- Job: the upright of a robot's floor stand. It joins a floor plate to a top plate and is welded to both.
- Datum: the floor plate's upper face and the stand's vertical axis. The top plate's underside lies 354 mm up.
- Floor plate: 460 mm square. A gusset 12 thick and 90 long stands against the middle of each side of the upright.
- Top plate: 350 mm square. The robot's foot presses on its four corners, from 97 to 175 mm off the axis both ways.
- Four M14 screws at ±148, ±148 mm come through the top plate and end just below it.
- Loads: 1.5 kN m of tilt, 1.5 kN of weight, and 4 kN m of twist when the robot hits its end stop at full speed.
- Dry press shop. 300 a year.

The load is small for any section this wide, so the neighbours settle the size. I want the walls under the foot's corner pads, or the top plate has to bend. I also need the M14 screws outside the tube.

A square hollow section of 250 × 8 does both. Its walls lie 117 to 125 mm off the axis, beneath pads that begin at 97, and the screws at 148 pass outside. A 300 tube would catch the screws at its corners. On the floor plate, 250 leaves 105 mm a side, enough for the gussets.

The tilt gives 1.5 kN m / 578 cm³ = 2.6 MPa, so strength doesn't decide the wall. Closed and square, the section also takes the twist, at about 4 MPa.

It is mild steel S235, which welds easily, sawn square to 354 mm. There are no holes to cut. It is painted with the welded stand.

The model, in FreeCAD:

```python
"""Pedestal tube."""

import FreeCAD as App
import Part
from FreeCAD import Vector

PEDESTAL_H = 380
TUBE_W, TUBE_WALL, TUBE_R = 250, 8, 20
TOP_T = 14
FLOOR_T = 12
TUBE_L = PEDESTAL_H - TOP_T - FLOOR_T


def make_rounded_bar(width, radius, length):
    bar = Part.makeBox(width, width, length, Vector(-width / 2, -width / 2, 0))
    corners = [
        e for e in bar.Edges
        if abs(e.CenterOfMass.z - length / 2) < 1e-6
    ]
    return bar.makeFillet(radius, corners)


def make_pedestal_tube():
    outer = make_rounded_bar(TUBE_W, TUBE_R, TUBE_L)
    inner = make_rounded_bar(TUBE_W - 2 * TUBE_WALL, TUBE_R - TUBE_WALL, TUBE_L)
    return outer.cut(inner)


result = make_pedestal_tube()
Part.show(result)
```
